An exoskeleton's ankle needs a block that links its flexion fork to the foot and lets the foot roll sideways. Datum: flexion axis; x down, y forward, z across, in mm.
- Fork cheeks lie against it at z = ±19, each held by two M6 screws along z at (39, ±17).
- Roll pin: 12, along y at x = 57, in two pressed bushes 16 outside and 12 long. Their flanges are 1.9 thick. The foot bracket's cheeks have inner faces at y = ±30.
- Roll ends at ±15° against the bracket's flat floor, at x = 75.
- Flexion also ends on this block. Toes up, the shank's front arm passes through x = 29, y = 28. Toes down, its rear arm presents a plane 24 from the datum, falling 19.3° toward the rear. Between them turns a hub of radius 24.
- Load: 1.2 kN on one leg, doubled for a step.
- Ten a year.

One solid block can be both the joint and its end stops, so no separate stop pins are needed. I mill it from 7075-T6. It fills the 38 mm between the cheeks and is 56 mm long, which leaves 2 mm at each end for a bush flange.

The underside has two 15° bevels, each 18 mm from the roll axis. One lies flat on the bracket's floor at each end of the roll, spreading the contact. A 10 mm wide flat between them clears the floor by 0.7 mm when the foot is level, and leaves 9.3 mm of metal below the bore.

The top stands at x = 29, 5 mm clear of the hub, and its front edge meets the front arm with the toes up. The rear corner is bevelled at 19.3° so that the rear arm lies flat on it with the toes down.

At 2.4 kN the two bushes see 2,400 / (2 × 12 × 12) = 8.3 MPa.

CAD program (build123d, mm):

```python
"""Roll block. Between the ankle's cheeks; its bevelled underside meets the heel bracket at each end of the roll. The origin is the ankle axis, X points down."""

import math
from build123d import *

ANKLE_HEIGHT = 105
HIP_POSE = 10
KNEE_POSE = 22
ANKLE_POSE = KNEE_POSE - HIP_POSE
ANKLE_RANGE = (-20, 32)
SWIVEL_SWING = 15
LEAD_IN = 0.5
CHEEK_IN = 19
TONGUE_R = 24
ROLL_Z = 48
ROLL_HALF = 28
ROLL_STOP = 18
ANKLE_SCREWS = [(39, -17), (39, 17)]
SPRING_X = (-52, 62)
ROCKER_R = 12.6
ALONG_Y = Plane.ZX


def outline(corners):
    """A face through corners (x, y, radius)."""
    points, arcs = [Vector(c[0], c[1]) for c in corners], []
    for k, here in enumerate(points):
        back, on, radius = (points[k - 1] - here).normalized(), (points[(k + 1) % len(points)] - here).normalized(), corners[k][2]
        half = math.acos(max(-1, min(1, back.dot(on)))) / 2
        run = radius / math.tan(half)
        arcs.append((here + back * run, here + (back + on).normalized() * (radius / math.sin(half) - radius), here + on * run) if radius else (here, None, here))
    return closed(arcs)


def closed(arcs):
    edges = []
    for (first, middle, last), following in zip(arcs, arcs[1:] + arcs[:1]):
        if middle is not None:
            edges.append(Edge.make_three_point_arc(first, middle, last))
        if (following[0] - last).length > 1e-6:
            edges.append(Edge.make_line(last, following[0]))
    face = Face(Wire(edges))
    return face if face.normal_at().Z > 0 else -face


def oblong(x0, x1, y0, y1, radius=0):
    return outline([(x0, y0, radius), (x1, y0, radius), (x1, y1, radius), (x0, y1, radius)])


def pad(face, z0, z1, on=Plane.XY, mode=Mode.ADD):
    extrude(on.offset(z0).location * face, z1 - z0, dir=on.z_dir, mode=mode)


def pocket(face, z0, z1, on=Plane.XY):
    pad(face, z0, z1, on, Mode.SUBTRACT)


def turned(profile, points=((0, 0),), on=Plane.XY, mode=Mode.ADD):
    """Revolves a profile of (radius, height) about the plane's normal at each point."""
    solid = Solid.revolve(Face(Wire.make_polygon([(r, 0, z) for r, z in profile])), 360, Axis.Z)
    add([on.location * Pos(*point) * solid for point in points], mode=mode)


def drill(points, d, z0, z1, on=Plane.XY):
    turned([(0, z0), (d / 2, z0), (d / 2, z1), (0, z1)], points, on, Mode.SUBTRACT)


def seat(points, d, mouth, end, on=Plane.XY, through=False):
    """A fitting bore with a lead-in at its mouth, and at both ends if it goes through."""
    r, way = d / 2, math.copysign(LEAD_IN, end - mouth)
    far = [(r, end - way), (r + LEAD_IN, end)] if through else [(r, end)]
    turned([(0, mouth), (r + LEAD_IN, mouth), (r, mouth + way), *far, (0, end)], points, on, Mode.SUBTRACT)


axis, top, lean = ANKLE_HEIGHT - ROLL_Z, 29, math.radians(SWIVEL_SWING)
under = lambda z: axis + (ROLL_STOP - z * math.sin(lean)) / math.cos(lean)
with BuildPart() as block:
    pad(outline([(-CHEEK_IN, top, 0), (CHEEK_IN, top, 0), (CHEEK_IN, under(CHEEK_IN), 0), (5, under(5), 0), (-5, under(5), 0), (-CHEEK_IN, under(CHEEK_IN), 0)]), -ROLL_HALF, ROLL_HALF, ALONG_Y)
    seat([(0, axis)], 16, ROLL_HALF, -ROLL_HALF, ALONG_Y, through=True)
    slope = ANKLE_POSE - ANKLE_RANGE[0] - math.degrees(math.asin((TONGUE_R - ROCKER_R) / -SPRING_X[0]))
    pocket(Rot(0, 0, slope) * oblong(0, TONGUE_R, -60, 0), -CHEEK_IN, CHEEK_IN)  # the tongue's rear arm lies on this bevel with the toes right down
    drill(ANKLE_SCREWS, 6, -CHEEK_IN, CHEEK_IN)

result = block.part
```
